Inside a robot's outer arm, two cable bundles rise from below and must be held before they fan out to motors and panel. The bracket stands on two posts with M5 threads at y = ±30, their tops level, 14 mm across; these tops are the datum. The bundles, 17 mm thick, rise about 12 mm in front of a plane that lies 20 mm ahead of the threads, centred at y = ±12.5. Rubber-lined clamps hold them, each with an M5 screw 15.5 mm outboard of its bundle. From 88 mm up, the lines turn back over the bracket into a loose loop. Ahead of it are two M4 tension screws, at y = ±50 and 22 mm up, which a hex key must still reach from behind. The forces are only the cables' own; 600 a year.

Light forces and two faces at right angles make this a bent sheet part: DC01 steel, 2.66 mm thick, laser cut, bent once and zinc plated. It is inside the covers, so it needs no paint.

The foot is 30 mm long with two 5.5 mm holes, 20 mm behind the upright's face. The upright is 88 mm high, which backs the bundles up to the point where they turn, and keeps the rising lines apart from the loop behind. Its upper corners are rounded to 2 mm.

The clamps' screws come at y = ±(12.5 + 15.5) = ±28, 40 mm up. A 2.66 mm sheet is thin for an M5 thread, so the holes are 6.4 mm for clinch nuts, and a fitter needs no spanner behind. The upright is 116 mm wide and crosses the line of the tension screws. Two 8 mm holes at y = ±50, 22 mm up, let the key through with the bracket in place.

The model, in CadQuery:

```python
"""Harness bracket. The foot lies on z = 0, and the face with the cable clamps on x = 0."""

import cadquery as cq

CLEAR = {3: 3.4, 4: 4.5, 5: 5.5, 6: 6.6, 8: 9, 10: 11}  # ISO 273 medium
THICK = 2.66
PLATE = 7.94
CABLE_SIDE = 12.5
ROLL_SEAT, ROLL_TENSION_Y = 42, 50
PLATE_R = 2
BRACKET_Z = 24
BRACKET = (116, 88)
BRACKET_FOOT = 30
BRACKET_BEND = 3
BRACKET_SCREWS, BRACKET_CLIP_Z, KEY_HOLE = [(-20, 30), (-20, -30)], 40, 8
BUNDLE_D = 17
CLIP_BOLT = {BUNDLE_D: 15.5}  # a clamp's screw, from its bundle's axis
CLINCH = {4: (5.4, 7.9), 5: (6.4, 8.7)}  # self-clinching nuts: shank, body


def bracket_holes():
    """In the upright: y, z, d. A key reaches the roll's tension screws through the outer two."""
    clip_y = CABLE_SIDE + CLIP_BOLT[BUNDLE_D]
    key_z = ROLL_SEAT + PLATE / 2 - BRACKET_Z
    return [(side * clip_y, BRACKET_CLIP_Z, CLINCH[5][0]) for side in (1, -1)] + [
        (side * ROLL_TENSION_Y, key_z, KEY_HOLE) for side in (1, -1)
    ]


width, height = BRACKET
bend = BRACKET_BEND + THICK
bracket = (
    cq.Workplane("XZ")
    .moveTo(-BRACKET_FOOT, 0)
    .lineTo(-bend, 0)
    .tangentArcPoint((0, bend), relative=False)
    .lineTo(0, height)
    .lineTo(-THICK, height)
    .lineTo(-THICK, bend)
    .tangentArcPoint((-bend, THICK), relative=False)
    .lineTo(-BRACKET_FOOT, THICK)
    .close()
    .extrude(width / 2, both=True)
    .edges("(|X and >Z) or (|Z and <X)")
    .fillet(PLATE_R)
)
bracket = (
    bracket.copyWorkplane(cq.Workplane("XY"))
    .pushPoints(BRACKET_SCREWS)
    .circle(CLEAR[5] / 2)
    .cutBlind(THICK + 1)
)
for y, z, d in bracket_holes():
    bracket = (
        bracket.copyWorkplane(cq.Workplane("YZ"))
        .pushPoints([(y, z)])
        .circle(d / 2)
        .cutBlind(-(THICK + 1))
    )

result = bracket
```
